- Job: closes the left side of a benchtop instrument's hood.
- Datum: the hood's lower edge, at the left outer face, level with the case's front. y runs rearward, z up.
- The front sheet's inner face is at y 2. From z 69.9 it slopes back at 33° from upright and meets the deck's underside at y 53.7, z 149.5. Its inside corners have a radius of 2.
- The deck sheet's edge lies 1.5 mm inside the outer face.
- The rear panel's inner face is at y 310.5.
- The case's long upper edge is rounded at 20 mm, starting at z 143; the lid above the deck continues the curve.
- Below, it stands flush on the base.
- Load: half the weight of hood and lid when carried, about 15 N.
- Solvent splashes; visible from outside.
- 300 a year.

The outline is set by the sheets around it, so the choices are the sheet and how it turns the corner. I use 2 mm 5052 aluminium, the same as the front sheet's thickness, which welds and bends well. It is laser-cut, so the sloped front edge costs nothing extra.

The upper edge is curved to an outer radius of 20 mm, but only through about 19°. There it reaches the height of the deck's underside, z 149.5, and meets the deck at its lower edge. The lid carries the rest of the curve, so a full quarter round would only run into the deck. The joint then lies along the deck's edge, where a weld can be dressed flush. The curve is a strip only 6.4 mm wide that runs right out to the sheet's edge, too narrow for bending rolls or a V-die to hold, so it is pressed between a punch and die shaped to it.

The front edge follows the inside of the front sheet, with matching 2 mm radii at both bends, so the side tucks behind it and the seam falls on the corner. At 15 N, strength decides nothing.

The part in FreeCAD (millimetres):

```python
"""Left side."""

import math
import FreeCAD as App
import Part
from FreeCAD import Vector

WIDTH = 255
DEPTH = 312
HEIGHT = 199
EDGE_R = 20  # the four long edges
SEAM_Z = 36  # the hood stands on the base here
KNEE_Z = 106.5  # the front begins to slope here
SLOPE = 33  # from upright
DECK_Z = 187.5
DECK_W = 252
AXIS_Y = 181  # both creases lie in front of this
STEEL_T = 1.5  # base, rear panel and brackets, and their inner bend radius
HOOD_T = 2  # aluminium sheet of the front, deck and sides
HOOD_BEND = 2  # inner radius of the two creases
BACK_Y = DEPTH - STEEL_T  # the rear panel's inner face


def slope_y(z):
    """The sloped front's outer face at height z."""
    return (z - KNEE_Z) * math.tan(math.radians(SLOPE))


def hood_profile(inset=0):
    """The hood seen from the right, from the seam up."""
    deck = DECK_Z - inset
    knee = KNEE_Z - inset * math.tan(math.radians(SLOPE / 2))
    brow = slope_y(deck) + inset / math.cos(math.radians(SLOPE))
    points = [(inset, 0), (BACK_Y, 0), (BACK_Y, deck - SEAM_Z), (brow, deck - SEAM_Z), (inset, knee - SEAM_Z), (inset, 0)]
    return Part.Face(Part.makePolygon([Vector(0, y, z) for y, z in points]))


def make_right_side():
    """Origin: its outer face, on the seam, level with the case's front."""
    straight = HEIGHT - EDGE_R - SEAM_Z
    run, rise = DECK_W / 2 - (WIDTH / 2 - EDGE_R), DECK_Z - HOOD_T - SEAM_Z - straight  # the roll ends under the deck's edge
    roll = math.atan2(rise, run)
    inner_r = EDGE_R - HOOD_T

    def on_roll(radius, angle):
        return Vector(-EDGE_R + radius * math.cos(angle), 0, straight + radius * math.sin(angle))

    section = Part.Wire([
        Part.LineSegment(Vector(0, 0, 0), on_roll(EDGE_R, 0)).toShape(),
        Part.Arc(on_roll(EDGE_R, 0), on_roll(EDGE_R, roll / 2), on_roll(EDGE_R, roll)).toShape(),
        Part.LineSegment(on_roll(EDGE_R, roll), on_roll(inner_r, roll)).toShape(),
        Part.Arc(on_roll(inner_r, roll), on_roll(inner_r, roll / 2), on_roll(inner_r, 0)).toShape(),
        Part.LineSegment(on_roll(inner_r, 0), Vector(-HOOD_T, 0, 0)).toShape(),
        Part.LineSegment(Vector(-HOOD_T, 0, 0), Vector(0, 0, 0)).toShape(),
    ])
    side = Part.Face(section).extrude(Vector(0, BACK_Y, 0))

    hood = hood_profile(HOOD_T).translated(Vector(-EDGE_R, 0, 0)).extrude(Vector(2 * EDGE_R, 0, 0))
    creases = [e for e in hood.Edges
               if e.BoundBox.XLength > EDGE_R and e.CenterOfMass.z > 1 and e.CenterOfMass.y < AXIS_Y]
    hood = hood.makeFillet(HOOD_BEND, creases)
    return side.common(hood)


result = make_right_side().mirror(Vector(0, 0, 0), Vector(1, 0, 0))
Part.show(result)
```
